At one end of a belt-driven actuator, this bracket holds the motor crosswise to a rail 20 mm wide. From the motor's axis, the rail starts 20.5 mm away and reaches from 30 mm below to 10 mm above. M5 slot-nut screws enter both its sides 30.5 and 50.5 mm along, level with the axis and 20 mm below. The NEMA 17 motor has M3 threads on a 31 mm square, a 22 x 2 mm pilot and a 5 x 24 mm shaft. Its pulley, centred on the rail, reaches 9.5 mm toward the motor and is pulled toward the rail with up to 120 N. A carriage wheel, 23.9 mm across and 20.25 mm off centre, comes to 68.5 mm along and must stop within 1 mm more. Beyond 35 mm along, the carriage passes 12.5 mm above the axis. Make 500 a year, without press dies, for dry workshops.

A U of 2 mm DC01 can straddle the rail, carry the motor and stop the wheel in one piece. It is punched on a turret, folded and powder coated, so it needs no press die. The cheeks stand 83 mm deep and only 20.7 mm apart before coating, so at the second fold the first cheek would strike an ordinary brake punch. Instead the web is clamped under a bar 20.6 mm wide at its foot and tapered upward, and each cheek is folded up round it, a little past square to allow for springback, by a leaf cut away for the boss. Inside it is 20.5 mm wide after coating; the screws spring the tabs onto the rail.

The motor's cheek has a 22.4 mm pilot hole. The shaft's tip reaches 11.7 mm past the rail's centre plane, but the opposite cheek's inner face is at 10.3 mm, so a 3 mm boss there makes room. The motor's 3.4 mm screw holes go through both cheeks, and a key reaches the screws from the far side.

The tabs end 59 mm from the axis, where they meet the wheel 0.56 mm past its travel. Their tops pass 3.5 mm under the carriage. With 120 N on an 11.3 mm lever, one cheek alone would see 1360 / 18.3 = 74 MPa at the rail screws, about half of yield.

The part in build123d (millimetres):

```python
"""Motor bracket."""

import math
from build123d import *

GRID = 20
RAIL_W = GRID
RAIL_H = 2 * GRID
GROOVE_Z = (GRID / 2, RAIL_H - GRID / 2)
MOTOR_HOLES = 31
SHEET, BEND_R, COAT = 2, 2, 0.08
AXIS_Z = GROOVE_Z[1]
CHEEK_PLAY = 0.25  # a side, after coating
CHEEK_IN = RAIL_W / 2 + CHEEK_PLAY + COAT
CHEEK_OUT = CHEEK_IN + SHEET
WEB_X, HEAD_X, TAB_X = -26, 22.5, 59
BOTTOM, TAB_TOP, HEAD_TOP, BRACKET_CORNER = -29.5, 9, 22, 3
WEB_BOTTOM, WEB_TOP = -28, 20
BEND_X = WEB_X + SHEET + BEND_R
SCREW_X = (30.5, 30.5 + GRID)
BOSS_D, BOSS_H, BOSS_BLEND = 24, 3, 2  # the form tool leaves the foot of the boss unrounded
BOSS_FACE = CHEEK_OUT + BOSS_H
RAIL_HOLE, AXLE_HOLE, MOTOR_HOLE, WEB_HOLE, PILOT_HOLE = 5.5, 5.3, 3.4, 5.3, 22.4  # before coating
MOTOR_BOSSES = {-1: AXLE_HOLE}  # cheek and hole; the boss, on the cheek opposite the motor, makes room for the shaft's tip
WEB_HOLE_Z = (9, 9 - GRID)
MOTOR_PATTERN = [(i * MOTOR_HOLES / 2, j * MOTOR_HOLES / 2) for i in (-1, 1) for j in (-1, 1)]
RAIL_PATTERN = [(x, z - AXIS_Z) for x in SCREW_X for z in GROOVE_Z]
ON_BASE = (Align.CENTER, Align.CENTER, Align.MIN)


def boss(side, face):
    """The form that raises a cheek's face at that distance from the middle; its wall slopes at 45 degrees."""
    with BuildPart() as form:
        with Locations(Plane((0, side * face, 0), z_dir=(0, side, 0))):
            Cone(BOSS_D / 2 + BOSS_H, BOSS_D / 2, BOSS_H, align=ON_BASE)
    return form.part


def rings(part, *places):
    """The round edges of each (radius, distance from the middle)."""
    return [edge for edge in part.edges().filter_by(GeomType.CIRCLE)
            if any(math.dist((edge.radius, abs(edge.arc_center.Y)), place) < 0.01 for place in places)]


def bracket(bossed):
    """A U that straddles the rail's end. Its origin is on the pulley's axis, and its tabs point to +x."""
    forms = [(boss(side, CHEEK_OUT), boss(side, CHEEK_IN)) for side in bossed]
    with BuildPart() as part:
        # folded channel
        with BuildSketch(Plane.XY.offset(BOTTOM)):
            with Locations((WEB_X, 0)):
                RectangleRounded(2 * TAB_X, 2 * CHEEK_OUT, BEND_R + SHEET, align=(Align.MIN, Align.CENTER))
            with Locations((WEB_X + SHEET, 0)):
                RectangleRounded(2 * TAB_X, 2 * CHEEK_IN, BEND_R, align=(Align.MIN, Align.CENTER), mode=Mode.SUBTRACT)
        extrude(amount=HEAD_TOP - BOTTOM)
        # outline of the cheeks
        with BuildSketch(Plane.XZ) as cheek:
            Polygon((BEND_X, BOTTOM), (TAB_X, BOTTOM), (TAB_X, TAB_TOP), (HEAD_X, TAB_TOP), (HEAD_X, HEAD_TOP), (BEND_X, HEAD_TOP), align=None)
            fillet([v for v in cheek.vertices() if math.dist((v.X, v.Y), (HEAD_X, TAB_TOP)) > 1], BRACKET_CORNER)
            with Locations((WEB_X, WEB_BOTTOM)):
                Rectangle(-WEB_X, WEB_TOP - WEB_BOTTOM, align=Align.MIN)
        extrude(amount=CHEEK_OUT, both=True, mode=Mode.INTERSECT)
        # embossed bosses
        for raised, hollow in forms:
            add(raised)
            add(hollow, mode=Mode.SUBTRACT)
        fillet(rings(part, (BOSS_D / 2, BOSS_FACE), (BOSS_D / 2 + BOSS_H, CHEEK_IN)), BOSS_BLEND)
        for side, hole in bossed.items():
            with BuildSketch(Plane.XZ):
                Circle(hole / 2)
            extrude(amount=BOSS_FACE, dir=(0, side, 0), mode=Mode.SUBTRACT)
        # holes through both cheeks: tee-nut screws, NEMA 17 square
        with BuildSketch(Plane.XZ):
            with Locations(*RAIL_PATTERN):
                Circle(RAIL_HOLE / 2)
            with Locations(*MOTOR_PATTERN):
                Circle(MOTOR_HOLE / 2)
        extrude(amount=CHEEK_OUT, both=True, mode=Mode.SUBTRACT)
        # mounting holes in the web, on the V-slot grid
        with BuildSketch(Plane.YZ.offset(WEB_X)):
            with Locations(*[(0, z) for z in WEB_HOLE_Z]):
                Circle(WEB_HOLE / 2)
        extrude(amount=SHEET, mode=Mode.SUBTRACT)
    return part.part


folded = bracket(MOTOR_BOSSES)
with BuildPart() as part:
    add(folded)
    with BuildSketch(Plane.XZ):
        Circle(PILOT_HOLE / 2)  # takes the NEMA 17 pilot
    extrude(amount=-CHEEK_OUT, mode=Mode.SUBTRACT)

result = part.part
```
